A vacuum valve that is baked at up to 450 °C shuts metal on metal. This part is the moving half of that seal, renewed at each service. The datum is the carrier's flat land, which pushes it.

- Seat: stainless steel cone, 15° from the axis. The sealing circle is 21 mm across and lies 2.5 mm in front of the land.
- Carrier: land 14 mm across, with a central socket 6.4 mm across and 7 mm deep. A fixed 2.5 mm pin crosses the socket 3 mm behind the land.
- The seat, not the carrier, must centre the part.
- Thrust: 2,580 N at the lowest air pressure, 3,450 N at most. About 100 N per millimetre of sealing circle is wanted at the lower figure.
- Opening may have to pull it off against 173 N of line pressure.
- Leak below 1e-9 mbar l/s, no cold welding to the seat, 5,000 cycles between services.
- Make 500 a year, plus spares.

The thrust must become about 100 N/mm on a 21 mm circle. A disc 1 mm thick, dished 15°, meets the 15° cone squarely, and thrust spreads its rim outward. With friction of 0.1 the cone multiplies the force by 2.8: 2,580 × 2.8 / 66 mm = 109 N/mm. The rim is crowned to R10, because it tilts on the cone as the disc flattens and a square edge would dig in.

A 10 mm hub takes the push. The 6 mm shank has 0.2 mm of float a side in its socket, and its 3 mm cross hole is loose on the pin, so the cone does the centring. That hole crosses only the shank, which leaves the disc itself unpierced.

It is turned from nickel alloy 625 for strength when hot, polished, and silvered against cold welding. At full thrust the wall beside the hub sees 3,450 / (π × 10 × 1 × sin 15°) = 424 MPa, about the annealed alloy's yield. Some set is likely, and 5,000 cycles must be proved by test.

The model, in build123d:

```python
"""Sealing disc."""

from math import cos, radians, tan
from build123d import *

EDGE = 0.3
SEAT_ANGLE = 15
DISC_D, DISC_T, DISC_HUB_D, DISC_HUB, CROWN_R = 21, 1, 10, 0.5, 10
SHANK_D = 6
SHANK_L = 6.5
PIN_AT = 3
PIN_HOLE_D = 3
DISC_FLOOR = -DISC_HUB - DISC_T / cos(radians(SEAT_ANGLE))
RIM_Z = (DISC_FLOOR - DISC_HUB) / 2 - (DISC_D - DISC_HUB_D) / 2 * tan(radians(SEAT_ANGLE))
CUT = Mode.SUBTRACT


def rounds(d, start, end, places=((0, 0),), plane=Plane.XY, mode=Mode.ADD, taper=0):
    """A round boss at each place, from start to end along the plane's normal."""
    with BuildSketch(plane.offset(start)) as circles:
        with Locations(*places):
            Circle(d / 2)
    extrude(circles.sketch, end - start, mode=mode, taper=taper)


def holes(d, start, end, places=((0, 0),), plane=Plane.XY):
    rounds(d, start, end, places, plane, CUT)


def rims(piece, *corners):
    """The round edges about Z at these (diameter, z) corners."""
    return [e for e in piece.edges().filter_by(GeomType.CIRCLE) for d, z in corners
            if abs(2 * e.radius - d) < 0.11 and (e.arc_center - Vector(0, 0, z)).length < 0.01]


# Dished square to the seat: thrust spreads the crowned rim, which rolls on the cone and presses with three times the thrust.
# It has no hole to seal, and its shank hangs on the carrier's pin with play, so that the cone centres it
rim, along = Vector(DISC_D / 2, RIM_Z), Vector(1, 0).rotate(Axis.Z, -SEAT_ANGLE)
back, front = (rim - along * (DISC_T ** 2 / 8 / CROWN_R) + along.rotate(Axis.Z, side) * DISC_T / 2 for side in (90, -90))
with BuildPart() as disc:
    with BuildSketch(Plane.XZ) as half:
        with BuildLine():
            Polyline(back, (DISC_HUB_D / 2, -DISC_HUB), (DISC_HUB_D / 2, 0), (0, 0), (0, DISC_FLOOR), (DISC_HUB_D / 2, DISC_FLOOR), front)
            ThreePointArc(front, rim, back)
        make_face()
        fillet(half.vertices().sort_by(Axis.X)[-2:], EDGE / 2)
        fillet(half.vertices().sort_by_distance((DISC_HUB_D / 2, -DISC_HUB))[0], DISC_HUB)
    revolve(axis=Axis.Z)
    rounds(SHANK_D, 0, SHANK_L)
    chamfer(rims(disc, (SHANK_D, SHANK_L)), EDGE)
    holes(PIN_HOLE_D, -SHANK_D, SHANK_D, [(0, PIN_AT)], Plane.XZ)

result = disc.part
```
